- Carries the left side of a table's drawer. One per table, 120 a year.
- Datum: the apron's inner face at mid-length, at the drawer's sliding level; x towards the rear.
- The apron is 20 mm thick, between legs 694 mm apart. It has pilots 15 mm deep at x = -240, 0 and 240, 11 mm below the datum, for 4 x 40 mm screws.
- The drawer's side slides on top, from 7.75 to 19.75 mm off the apron. A guide strip 7 mm thick stands between them.
- A stop block, 18 mm wide and 25 mm high, sits inboard of the guide at x = 79. Its 4 x 40 mm screw comes down through its middle. The runner is glued to the apron, and the guide and the block are glued to the runner.
- Screws for the tabletop are driven from below, 33 mm off the apron. An 8 mm driver must pass.
- Load: half of a 67 N drawer, sliding daily.

Daily sliding calls for a hard wood, so this is oak, with hard wax oil to keep friction down. The oil goes only on the top, where the drawer's side slides; the faces that meet the apron, the guide and the stop block stay bare for the glue.

The width has two limits: at least 19.75 mm to carry the whole drawer side, and less than 29 mm to let the driver pass. I take 25 mm. A 40 mm screw then goes 15 mm into the apron and stops 5 mm short of its far face.

The depth is 22 mm, with the three countersunk screw holes at mid-height to match the apron's pilots. At 693 mm long the runner drops between the legs with 1 mm to spare.

One 2.8 mm pilot, 15 mm deep, takes the stop's screw at x = 79, 16 mm off the apron and so under the middle of the block. Everything else is a plain section, crosscut from planed strip and drilled in a jig.

CAD program (CadQuery, mm):

```python
"""Left runner. The origin is the strip's middle, 12.5 mm off the apron and 11 mm below the brief's datum; +y is towards the apron."""

import cadquery as cq

LEG = 54
LEG_X = 189
LEG_Y = 374
LOWER_T = 22
END_SPAN, SIDE_SPAN = 2 * LEG_X - LEG, 2 * LEG_Y - LEG
APRON_T, REVEAL = 20, 2  # the side and rear of the frame stand back from the legs' faces
KNUCKLE_T = 25
PLAY = 0.5
STRIP_L = SIDE_SPAN - 2 * PLAY  # what lies between the legs stops short of them
KNUCKLE_AT = LEG_X + LEG / 2 - REVEAL - KNUCKLE_T / 2
SIDE_AT = KNUCKLE_AT - (KNUCKLE_T + APRON_T) / 2
RUNNER_W = 25
STOP_L = 60
STRIP_SCREWS = (-240, 0, 240)
GUIDE_T = SIDE_AT - APRON_T / 2 - END_SPAN / 2
FRONT_Y = -LEG_Y - LEG / 2
DRAWER_L = 450
STOP_Y = FRONT_Y + DRAWER_L + STOP_L / 2
CLEAR_D = 4.5
SINK_D = 8
PILOT_D = 2.8
PILOT_DEEP = 15


def strip(length, width, thick, screws):
    """A strip that is screwed to an apron on its +y side."""
    return (
        cq.Workplane("XY")
        .box(length, width, thick)
        .faces("<Y")
        .workplane(origin=(0, 0, 0))
        .pushPoints([(x, 0) for x in screws])
        .cskHole(CLEAR_D, SINK_D, 90)
    )


side = -1

result = (
    strip(STRIP_L, RUNNER_W, LOWER_T, STRIP_SCREWS)
    .faces(">Z")
    .workplane(origin=(0, 0, 0))
    .pushPoints([(-side * STOP_Y, -GUIDE_T / 2)])
    .hole(PILOT_D, PILOT_DEEP)
)
```
